- Job: the fixed curved blade of an eyelash curler. It lies on the upper lid, and lashes are bent round its lower edge.
- Datum: midway between two posts, level with the ledges on them; z along the posts, x forward.
- Posts: flat seats face each other 29.1 mm apart. Each has two weld projections centred on x 0, at z 1.6 and 5.2, which are 0.3 mm high as coined and 0.1 mm once welded. The ledges slope 22°, front up, and reach at most 0.35 mm in from the seats, and the posts end at z 7.5.
- Pad below: its crown slopes with the ledges and is 4 mm wide. At the middle its highest line is 9.1 mm ahead of the posts.
- Lid: on the rear, hollow side; 14 to 20 mm radius at the lash line, 24 mm wide.
- Load: 40 N up the posts from the pad.
- Nothing sharp; damp air.
- Yearly need: 500,000.

The lid and the pad both ask for an arc. I bend 0.8 mm DC01 strip so that its hollow face has a radius of 16.1 mm square to the posts, and the middle of its lower edge stands over the pad's crown. The lower edge is cut at the ledges' 22°, so it meets the pad evenly along its length.

The blade is about 7 mm high. The load acts up its height, where thin strip is stiffest. Above the ends it flares forward, by about 0.8 mm at the top of the middle, and so leans away from the lid. The edges that meet lashes and lid are rounded to 0.2 mm. The rear ends of the tabs face the skin beside the eye, where square edges would be sharp, so they are rounded to 0.2 mm all round.

Each end turns into a flat tab, 28.9 mm apart over the outer faces. The tabs stand on the ledges and lie flat on the projections for welding, so no fastener head comes near the eye. With the tab's lower outer edge rounded to 0.2 mm like the others, they would have no flat bearing when welding starts: of a ledge's 0.35 mm, the projections then take 0.3 mm, and the rounding would take the rest. Once the projections are down to 0.1 mm, only 0.05 mm would bear. So that edge stays square on the ledge, from x -0.5 to 0.8, for 0.25 mm of bearing once welded. Even so it starts with only 0.05 mm, so the welding jig must hold the blade's height until the projections have sunk.

Blanking, forming and trimming make it from strip, and nickel protects it.

CAD program (CadQuery, mm):

```python
"""Plate."""

from math import cos, hypot, radians, sin, sqrt, tan
import cadquery as cq

FORK_Z = 24.7
POST_LEAN = 20
SEAT_Y = 14.55
PIP_WELDED = 0.1
JAW_AT, JAW_TILT = 12.7, 2
JAW_T = 0.6
PAD_H = 4.8
PAD_BITE = 0.1
PLATE_BULGE, PLATE_TOP, PLATE_FLARE = 9.7, 48.1, 0.8
PLATE_EDGE_R = 0.2  # on the edges that meet lashes, eyelid and skin
PLATE_T, TAB_BACK, TAB_FRONT, TAB_R = 0.8, 0.8, 1.6, 2
FOOT_FROM, FOOT_TO = -0.5, 0.8  # the tabs' lower outer edges stay square between these, to bear on the ledges
TAB_Y = SEAT_Y - PIP_WELDED
SLANT = POST_LEAN + JAW_TILT  # of the posts to the jaw
PLATE_Z = FORK_Z + cos(radians(POST_LEAN)) * (JAW_AT + (JAW_T / 2 + PAD_H - PAD_BITE) / cos(radians(SLANT)))
PLATE_H = (PLATE_TOP - PLATE_Z) / cos(radians(POST_LEAN))  # at the posts


def plate_form(inset, back):
    """The plate's convex face, or with an inset its hollow face, filled to behind the posts. It flares above its tabs."""
    rise, sections = PLATE_BULGE * tan(radians(POST_LEAN)), []
    rear, side = -back - inset, TAB_Y - inset
    for k in range(3):
        bulge = PLATE_BULGE + k**2 * PLATE_FLARE
        depth = bulge - TAB_FRONT
        arc_r = (TAB_Y**2 + depth**2) / (2 * depth)
        arc_x = bulge - arc_r
        # centre of the corner rounding, and where it runs into the bulge
        corner_y = TAB_Y - TAB_R
        corner_x = arc_x + sqrt((arc_r - TAB_R) ** 2 - corner_y**2)
        reach = (arc_r - inset) / hypot(corner_x - arc_x, corner_y)
        end_x, end_y = arc_x + reach * (corner_x - arc_x), reach * corner_y
        sections.append(
            cq.Workplane("XY", origin=(0, 0, PLATE_H + k * rise))
            .moveTo(rear, -side)
            .lineTo(corner_x, -side)
            .tangentArcPoint((end_x, -end_y), relative=False)
            .threePointArc((bulge - inset, 0), (end_x, end_y))
            .tangentArcPoint((corner_x, side), relative=False)
            .lineTo(rear, side)
            .close()
        )
    flare = cq.Solid.makeLoft([section.val() for section in sections])
    return cq.Workplane(obj=flare).union(sections[0].extrude(-2 * PLATE_H))


# normals of the two rims
bottom = cq.Vector(-sin(radians(SLANT)), 0, cos(radians(SLANT)))  # the working edge lies parallel to the pad
top = cq.Vector(-sin(radians(POST_LEAN)), 0, cos(radians(POST_LEAN)))
between = (
    cq.Workplane("XZ")
    .polyline(
        [(x, x * tan(radians(SLANT))) for x in (-TAB_Y, TAB_Y)]
        + [(x, PLATE_H + x * tan(radians(POST_LEAN))) for x in (TAB_Y, -TAB_Y)]
    )
    .close()
    .extrude(2 * TAB_Y, both=True)
)
blank = plate_form(0, TAB_BACK).cut(plate_form(PLATE_T, TAB_BACK)).intersect(between)
plate = (
    blank.faces(
        cq.selectors.ParallelDirSelector(bottom)
        + cq.selectors.ParallelDirSelector(top)
        + cq.selectors.ParallelDirSelector(cq.Vector(1, 0, 0))  # the tabs' rear ends
    )
    .edges()
    .fillet(PLATE_EDGE_R)
)
# the rounding runs on along the tabs, so their square feet are put back
for side in (-1, 1):
    foot = cq.Workplane("XY", origin=((FOOT_FROM + FOOT_TO) / 2, side * TAB_Y, 0)).box(
        FOOT_TO - FOOT_FROM, PLATE_T, 2 * PLATE_T
    )
    plate = plate.union(blank.intersect(foot))

result = plate
```
